We need the outside cover of a low-voltage foil coil. It holds down the last turn and the lead bar on it, and insulates both.

Measure from the coil's vertical axis and underside. The last turn is a rounded oblong, 283 x 495 with 68.5 corners, from z = 30 to 750. On its rear flat lies a copper bar, 82.55 wide and 7.94 thick, with a tapered filler 18 wide along each edge. Insulating strips continue the foil to 8 short of both ends of the coil, which is 800 high. Resin will be poured 8 deep on each end and needs an outer wall there.

An insulating cylinder surrounds the coil, 316.3 x 528.3 inside. Cooling air rises between the two, so leave it as much room as you can. The coil is baked after winding and runs at class F temperatures. 900 a year.

The cover must follow an oblong with a hump at the rear, and grip it. Epoxy prepreg tape does both: it is wound on under tension and cures with the coil, bonding to the foil, bar and fillers. No mould is needed, only two bars that press the tape down beside the hump.

I put on five turns, 1 mm in all. That leaves 15.65 for air on the flats and 7.7 behind the bar, where the room is tightest. A thicker cover would take its space from that narrow place first.

The fillers turn the bar's 7.94 step into a ramp 18 long on each side. Taut tape would still bridge the foot of each ramp, and stand about 4 off the foil there. So each turn is laid with 1 mm of slack on each side of the hump and pressed down, and a straight bar, 15 square, is strapped into each foot over release film until the tape has cured. The cover runs the full 800, past the foil by 30 below and 50 above. Its rims are then the outer walls that hold the poured resin at both ends.

The model, in build123d:

```python
"""Outer wrap."""

import math
from build123d import *

INCH = 25.4
UP = (0, 0, 1)
COIL_H = 800
LV_BORE = (101, 207, 28)  # sets the gap to the HV winding, for about 6.5% impedance
PACK_T = 4.5
DUCT = 13
WRAP_T = 1  # five turns of prepreg under the first turn of foil, and five over the last
PACK_AT = [WRAP_T + k * (PACK_T + DUCT) for k in range(3)]
BAR_W = 3.25 * INCH  # the next stock busbar over 80
BAR_T = 5 * INCH / 16
LEAD_RAMP = 18  # a tapered filler on each side of a bar carries the wrap down to the foil, and a flat one closes the room under its foot
LEAD_ROOMS = {0: (PACK_AT[0], -BAR_T), 2: (PACK_AT[2] + PACK_T, BAR_T)}  # by pack: the offset of the foil that its bar lies on, and how far the bar stands off it


def lead_room(at, bulge):
    """What a lead bar and its fillers take up at the rear, inside (-) or outside (+) the foil at an offset from the bore."""
    foil, crown = (BAR_W / 2 + LEAD_RAMP, LV_BORE[1] + at), (BAR_W / 2, LV_BORE[1] + at + bulge)
    ramp = [foil, crown] if bulge > 0 else [crown, foil]
    with BuildSketch() as room:
        Polygon(*ramp, *[(-x, y) for x, y in reversed(ramp)], align=None)
    return room.sketch


def wrap(at, bulge):
    """Prepreg against the foil, at an offset from the bore; it ramps in (-) or out (+) round the lead bar."""
    w, d, r = LV_BORE
    with BuildSketch() as foil_side:
        RectangleRounded(2 * (w + at), 2 * (d + at), r + at)
        add(lead_room(at, bulge), mode=Mode.ADD if bulge > 0 else Mode.SUBTRACT)
    with BuildSketch() as air_side:
        offset(foil_side.sketch, amount=math.copysign(WRAP_T, bulge))
    inside, outside = (foil_side, air_side) if bulge > 0 else (air_side, foil_side)
    with BuildPart() as turns:
        extrude(outside.sketch, amount=COIL_H, dir=UP)
        extrude(inside.sketch, amount=COIL_H, dir=UP, mode=Mode.SUBTRACT)
    return turns.part


result = wrap(*LEAD_ROOMS[2])
```
